This piece joins a gear housing to a flanged electric motor, and keeps a loose ring gear from sliding backwards out of the housing. Measure from the housing's rear face and the common axis.

- Housing: face 188 mm across, bore 126 mm. The ring gear (109.5 mm inside its tooth roots, 125.9 mm outside) ends 4 mm inside the bore. Four M10 studs on a 165 mm circle at 45°; two M6 tapped holes on a 150 mm circle, left and right.
- Motor: face 26 mm behind, flange 198 mm, spigot 130 x 3.5 mm, on the same studs.
- Each joint has a gasket, 0.35 mm when clamped.
- Pins and washers turn within 50 mm radius, up to the housing face. The planet gears' tips turn within 55 mm and end at least 4 mm inside it.
- A foot bolt stands 80 mm to each side, 13 mm behind the face, on a seat 86 mm below the axis. It needs 40 mm of height for bolt and spanner.
- The base is 100 mm below the axis.

The motor weighs under 15 kg and twists with 5 N m. Oil inside, hosing outside. 2,500 a year.

Two machined faces with a hollow between them, in an oily and lightly loaded place, suit a grey iron sand casting, turned at both ends. Its length is 26 less two gaskets, 25.3 mm. The front spigot is 125.9 mm across and 3.8 mm long, which leaves the ring gear 0.55 mm of end play. The rear recess is 130 mm by 4 mm, so the motor's 3.5 mm spigot doesn't bottom.

The 112 mm bore clears the gears and still leaves a shoulder for the ring to meet. Between the flanges the body narrows to 162 mm, and blocks round the four stud holes carry the clamping force straight through. Two M6 screws, sunk in 11 x 7 mm counterbores, hold the piece when the motor is off.

A 21 mm wide scallop on each side, its roof 46 mm below the axis, gives the foot bolts their 40 mm. The rear flange is 198 mm across and clears the base by 1 mm.

CAD program (FreeCAD, mm):

```python
"""Adapter.

Z runs toward the motor from the adapter's own front face, which lies one gasket (0.35 mm) behind the housing's rear face; Y is up.
JOINT_Z, ADAPTER_Z and FOOT_HOLE_Z are counted from the housing's front wall, 114 mm ahead of its rear face.
"""

import math

import FreeCAD as App
import Part
from FreeCAD import Vector

AXIS_HEIGHT = 100
SAND_STOCK = 2.5
RING_PLAY = 0.1
FLANGE_D = 198  # 200 at most; it clears the base
SPIGOT_D = 130
STUD_CIRCLE = 165
JOINT_Z = 114
JOINT_D = 188
BOSS_W = 24
FOOT_ACROSS = 160
FOOT_HOLE_Z = (-3, 127)
HEEL_T = 14
SCALLOP_W = 21
HEADROOM = 40
GASKET_GAP = 0.35
ADAPTER_L = 25.3
NECK_D = 162
NECK = (6, 16)
ADAPTER_Z = JOINT_Z + GASKET_GAP
ADAPTER_SPIGOT, ADAPTER_BORE, RECESS_DEPTH, SCREW_CIRCLE, COUNTERBORE = 3.8, 112, 4, 150, (11, 7)
RING_D = 126


def polar(radius, angle):
    return radius * math.cos(math.radians(angle)), radius * math.sin(math.radians(angle))


def around(radius, count, start=0):
    return [polar(radius, start + k * 360 / count) for k in range(count)]


STUDS, ADAPTER_SCREWS = around(STUD_CIRCLE / 2, 4, 45), around(SCREW_CIRCLE / 2, 2)


def outline(points):
    """A face in XZ through points (u, v) or (u, v, corner radius); the first point is sharp."""
    corners = [Vector(p[0], 0, p[1]) for p in points]
    edges = []
    last = corners[0]
    for k in range(1, len(points)):
        corner = corners[k]
        if len(points[k]) == 3:
            radius = points[k][2]
            back = (corners[k - 1] - corner).normalize()
            ahead = (corners[(k + 1) % len(corners)] - corner).normalize()
            half = back.getAngle(ahead) / 2
            start = corner + back * (radius / math.tan(half))
            end = corner + ahead * (radius / math.tan(half))
            middle = corner + (back + ahead).normalize() * (radius / math.sin(half) - radius)
            edges.append(Part.LineSegment(last, start).toShape())
            edges.append(Part.Arc(start, middle, end).toShape())
            last = end
        else:
            edges.append(Part.LineSegment(last, corner).toShape())
            last = corner
    edges.append(Part.LineSegment(last, corners[0]).toShape())
    return Part.Face(Part.Wire(edges))


def turned(profile):
    """Revolves what lies between the axis and a profile of (r, z)."""
    face = outline([(0, profile[0][1]), *profile, (0, profile[-1][1])])
    return face.revolve(Vector(0, 0, 0), Vector(0, 0, 1), 360)


def holes(places, diameter, depth, z):
    """Holes that go into a face at height z."""
    return [Part.makeCylinder(diameter / 2, depth, Vector(x, y, z - depth)) for x, y in places]


ADAPTER_FRONT = [((RING_D - RING_PLAY) / 2 - 0.5, -ADAPTER_SPIGOT), ((RING_D - RING_PLAY) / 2, 0.5 - ADAPTER_SPIGOT), ((RING_D - RING_PLAY) / 2, 0),
                 (JOINT_D / 2 - 1, 0), (JOINT_D / 2, 1), (JOINT_D / 2, NECK[0] + 1)]
ADAPTER_REAR = [(FLANGE_D / 2, NECK[1] - 1), (FLANGE_D / 2, ADAPTER_L - 1), (FLANGE_D / 2 - 1, ADAPTER_L)]
ADAPTER_RECESS = [(SPIGOT_D / 2, ADAPTER_L - RECESS_DEPTH), (SPIGOT_D / 2, ADAPTER_L - 0.5), (SPIGOT_D / 2 + 0.5, ADAPTER_L)]
SCALLOP_ROOF = Vector(0, HEEL_T + HEADROOM - AXIS_HEIGHT, FOOT_HOLE_Z[1] - ADAPTER_Z)


def adapter_blank():
    s, front, back = SAND_STOCK, -ADAPTER_SPIGOT - SAND_STOCK, ADAPTER_L + SAND_STOCK
    body = outline([(ADAPTER_BORE / 2 + 0.7, front), (RING_D / 2 + s, front), (RING_D / 2 + s + 0.3, -s, 2), (JOINT_D / 2 + s, -s),
                    (JOINT_D / 2 + s + 0.3, NECK[0], 4), (NECK_D / 2, NECK[0], 3), (NECK_D / 2, NECK[1], 4),
                    (FLANGE_D / 2 + s + 0.4, NECK[1]), (FLANGE_D / 2 + s, back), (ADAPTER_BORE / 2 + 5, back), (ADAPTER_BORE / 2, NECK[1])])
    body = body.revolve(Vector(0, 0, 0), Vector(0, 0, 1), 360)
    # blocks round the studs and on top
    z, height = NECK[0] - 2, NECK[1] - NECK[0] + 2
    block = Part.makeBox(20, BOSS_W, height, Vector(STUD_CIRCLE / 2 - 10, -BOSS_W / 2, z))
    blocks = [block.rotated(Vector(0, 0, 0), Vector(0, 0, 1), angle) for angle in (45, 135, 225, 315)]
    blocks.append(Part.makeBox(40, 14, height, Vector(-20, NECK_D / 2 - 1 - 7, z)))
    return body.multiFuse(blocks).removeSplitter()


def scallop():
    """The scallop on the +x side, open outwards."""
    r = SCALLOP_W / 2
    inner = SCALLOP_ROOF + Vector(FOOT_ACROSS / 2, 0, 0)
    outer = inner + Vector(2 * SCALLOP_W, 0, 0)
    up = Vector(0, 0, r)
    wire = Part.Wire([
        Part.LineSegment(outer - up, inner - up).toShape(),
        Part.Arc(inner - up, inner - Vector(r, 0, 0), inner + up).toShape(),
        Part.LineSegment(inner + up, outer + up).toShape(),
        Part.LineSegment(outer + up, outer - up).toShape(),
    ])
    return Part.Face(wire).extrude(Vector(0, -HEADROOM, 0))


adapter = adapter_blank()
adapter = adapter.common(turned([*ADAPTER_FRONT, *ADAPTER_REAR]))
adapter = adapter.cut(turned(ADAPTER_RECESS))
adapter = adapter.cut(holes(STUDS, 11, ADAPTER_L, ADAPTER_L))
adapter = adapter.cut(holes(ADAPTER_SCREWS, 6.6, ADAPTER_L, ADAPTER_L))
adapter = adapter.cut(holes(ADAPTER_SCREWS, *COUNTERBORE, ADAPTER_L))
right = scallop()
adapter = adapter.cut([right, right.mirror(Vector(0, 0, 0), Vector(1, 0, 0))])

result = adapter.removeSplitter()
Part.show(result)
```
